The drive wheels of a warehouse vehicle need a tyre that grips smooth concrete without marking it. The wheel is 160 mm in diameter and 40 wide; its aluminium rim shows at both faces with a diameter of 136, and between them the rim's seat may be shaped to suit the tyre, down to a radius of 65 mm at mid-width. Each wheel carries about 0.8 kN and passes up to 55 N m both ways, and the tyre must not creep round the rim even if its bond fails; 1,000 are needed a year.

I mould the tyre in TPU straight onto the blasted and primed rim, so it needs no fitting and runs true with the hub. The polyurethane grips concrete and wears slowly.

The rim gets a crown of 146 mm with sloping shoulders. The tread is 7 mm thick over it and 12 at the edges, where it wraps down to the 136 mm faces, so it cannot slide off sideways.

Against creep, twelve pegs of the same TPU, 8 mm in diameter and 5 deep with a pointed end, fill holes in the crown. Without any bond, 55 N m at a radius of 73 is 753 N. Over 12 × 50 mm² that is 1.25 MPa of shear, which the pegs can carry. The pegs end at a radius of 65.6, within the metal that may be cut.

The running edges are rounded to 2.5 mm.

The model, in build123d:

```python
"""Wheel tread. Polyurethane, bonded to the blasted and primed rim; its pegs carry the peak torque at 1.2 MPa without the bond."""

import math
from build123d import *

WHEEL_D, WHEEL_W, RIM_D, TREAD_EDGE_R = 160, 40, 136, 2.5
RIM_CROWN, TREAD_LIP, TREAD_PEG, TREAD_PEGS = 146, 5, (8, 5), 12  # the tread wraps round a crown on the rim and keys into holes in it


def sin(a):
    return math.sin(math.radians(a))


def cos(a):
    return math.cos(math.radians(a))


def polar(r, a):
    return (r * cos(a), r * sin(a))


def turned(*profile):
    """A solid of revolution about z from (radius, z) corners."""
    with BuildPart(mode=Mode.PRIVATE) as body:
        with BuildSketch(Plane.XZ):
            Polygon(*profile, align=None)
        revolve(axis=Axis.Z)
    return body.part


TREAD_SEAT = [(RIM_D / 2, 0), (RIM_D / 2, TREAD_LIP), (RIM_CROWN / 2, TREAD_LIP + 2), (RIM_CROWN / 2, WHEEL_W - TREAD_LIP - 2), (RIM_D / 2, WHEEL_W - TREAD_LIP), (RIM_D / 2, WHEEL_W)]
PEG_SEATS = [Plane((*polar(RIM_CROWN / 2, a), WHEEL_W / 2), z_dir=(*polar(1, a), 0)) for a in range(6, 360, 360 // TREAD_PEGS)]


def tread_peg():
    r, deep = TREAD_PEG[0] / 2, TREAD_PEG[1]
    return turned((0, 1), (r, 1), (r, -deep), (0, -deep - 0.6 * r))


with BuildPart() as tread:
    add(turned(*TREAD_SEAT, (WHEEL_D / 2, WHEEL_W), (WHEEL_D / 2, 0)))
    fillet(tread.edges().filter_by(GeomType.CIRCLE).filter_by(lambda e: e.radius > RIM_CROWN / 2 + 1), TREAD_EDGE_R)
    with Locations(*PEG_SEATS):
        add(tread_peg())

result = tread.part
```
